A mower's cutting head hinges on the front of its chassis. This upright member carries the hinge and a generator, and stops the head's fall. Positions are (x rearward, z up) in mm.

- Hinge bush, 25 outside, at (-150, 492), standing 2 proud each side between head arms 15 apart. M6 grease nipple 60° above rearward.
- Generator at (-60, 335): 50 spigot, four M8 on a 92 square. It slides 10 forward and 20 back; its 9 mm lead leaves 75 behind the axis.
- Chassis: 40 square tube centred on (-102.5, 180), floor at z = 107.5, with a front lip that rises to z = 200 between x = -125 and -122.5, 50 square tube centred on (255, 140).
- The lowered head's upright rear face lies at x = -152, from z = 95 to 215.
- Hinge loads: 6.5 kN in the x-z plane, 1,400 N sideways.
- Wet and dirt; 150 a year.

Everything here lies in one plane, so a single laser-cut plate can hold hinge, generator and stop in true relation. The bush's seat is reamed after welding.

The arms leave 15 mm. Less two 2 mm lips and 1 mm of play, that gives a 10 mm plate. Above the front tube, the sideways load tests it hardest at the generator's axis, where the slots leave 90 mm of width: 1,400 × 157 / (90 × 10² / 6) = 147 MPa. S355 carries that with room to spare.

The generator's spigot and bolts each get a slot 30 mm longer than they need standing still, and the lead's slot runs back from the spigot's, so the generator can slide to tension its belt. The foot sits on the floor and fits round the front tube and against the rear one, which spreads the hinge load. A nose at the front, 11 mm high, meets the head's rear face with 0.2 mm to spare. A 190 × 40 mm window low down saves 0.6 kg. There is also a small crest behind the hinge.

The part in OpenSCAD (millimetres):

```openscad
// Centre post. Carries the generator, the head's hinge at its top, and the head's lower stop on its nose.

$fn = 96;
eps = 0.01;

SIDES = [-1, 1];
CLEAR_M8 = 9;  // clearance hole, ISO 273
TUB_FRONT = -125;
TUB_LOW = 105;
TUB_LIP = 200;
FLOOR_T = 2.5;
FLOOR_Z = TUB_LOW + FLOOR_T;
CROSS = 50;
CROSS_X = [255, 590];
CROSS_Z = 140;
FRONT_TUBE = 40;
FRONT_TUBE_Z = 180;
FRONT_TUBE_X = TUB_FRONT + FLOOR_T + FRONT_TUBE / 2;
POST_T = 10;
POST_R = 116;
POST_EYE_R = 26;
POST_NECK = 40;
POST_EAR = [[[-50, 456], 22], [[-28, 446], 20]];  // the crest over the generator: centres and radii
POST_WINDOW = [190, 40];
POST_WINDOW_AT = [50, 150];
POST_STOP = [201, 212];  // the stop's face lies between these heights
HINGE_NIPPLE_ANGLE = 60;
ADJUST = [-10, 20];  // the generator slides forward to tighten its belt, and back to take it off
PIVOT = [-150, 492];  // the hinge
HINGE = [214, 297];  // the hinge again, measured from the axis of the head's rotor
HOOD = [[-260, 28], [-260, 64], [-218, 64], [-158, 166], [-55, 228], [80, 228], [175, 130], [212, 20], [212, -100]];  // the head's hood, from the same axis; the last two points are the ends of its upright rear face
HINGE_BUSH_D = 25;
GENERATOR = [-60, 335];
GENERATOR_BOLTS = 92;
GENERATOR_PILOT = 50;
GENERATOR_LEAD = 75;
LEAD_SLOT = 22;

PAN_Z = FRONT_TUBE_Z + FRONT_TUBE / 2;
STOP_X = PIVOT[0] - HINGE[0] + HOOD[len(HOOD) - 1][0] + 0.2;

front = FRONT_TUBE_X + FRONT_TUBE / 2;
rear = CROSS_X[0] - CROSS / 2;
nose = [[STOP_X, POST_STOP[1]], [STOP_X, POST_STOP[0]], [front - FRONT_TUBE, POST_STOP[0]]];
foot = [[front - FRONT_TUBE, PAN_Z], [front, PAN_Z], [front, FLOOR_Z], [rear, FLOOR_Z], [rear, CROSS_Z + CROSS / 2]];

function between(a, b, share) = a + (b - a) * share;

function square_points(pitch, at = [0, 0]) = [for (i = SIDES, k = SIDES) at + [i, k] * pitch / 2];

// The hull of wheels (centre, radius).
module wrap(wheels) {
    hull()
        for (wheel = wheels)
            translate(wheel[0]) circle(wheel[1]);
}

// A slot along x, from one end's centre to the other's.
module slot(from, to, width) {
    wrap([[[from, 0], width / 2], [[to, 0], width / 2]]);
}

// Slots for what slides with the generator.
module sliding(width, places) {
    for (place = places)
        translate(place) slot(ADJUST[0], ADJUST[1], width);
}

// The grease nipple's thread and its way to the hinge.
module grease_way(eye_r) {
    translate([PIVOT[0], 0, PIVOT[1]])
        rotate([0, 90 - HINGE_NIPPLE_ANGLE, 0]) {
            translate([0, 0, eye_r - 9]) cylinder(d = 6, h = 9 + eps);  // M6
            cylinder(d = 5, h = eye_r);
        }
}

module outline() {
    polygon(concat(nose, foot, [[GENERATOR[0] + POST_R, TUB_LIP], GENERATOR]));
    translate(GENERATOR) circle(POST_R, $fn = 360);
    wrap(POST_EAR);
    wrap([[between(GENERATOR, PIVOT, 0.4), POST_NECK], [PIVOT, POST_EYE_R]]);  // the hinge's eye
}

module openings() {
    translate(PIVOT) circle(d = HINGE_BUSH_D);
    translate(POST_WINDOW_AT)
        slot(-(POST_WINDOW[0] - POST_WINDOW[1]) / 2, (POST_WINDOW[0] - POST_WINDOW[1]) / 2, POST_WINDOW[1]);
    sliding(GENERATOR_PILOT + 1, [GENERATOR]);
    sliding(CLEAR_M8, square_points(GENERATOR_BOLTS, GENERATOR));
    translate(GENERATOR) slot(0, GENERATOR_LEAD + ADJUST[1], LEAD_SLOT);
}

difference() {
    rotate([90, 0, 0])
        linear_extrude(height = POST_T, center = true)
            difference() {
                outline();
                openings();
            }
    grease_way(POST_EYE_R);
}
```
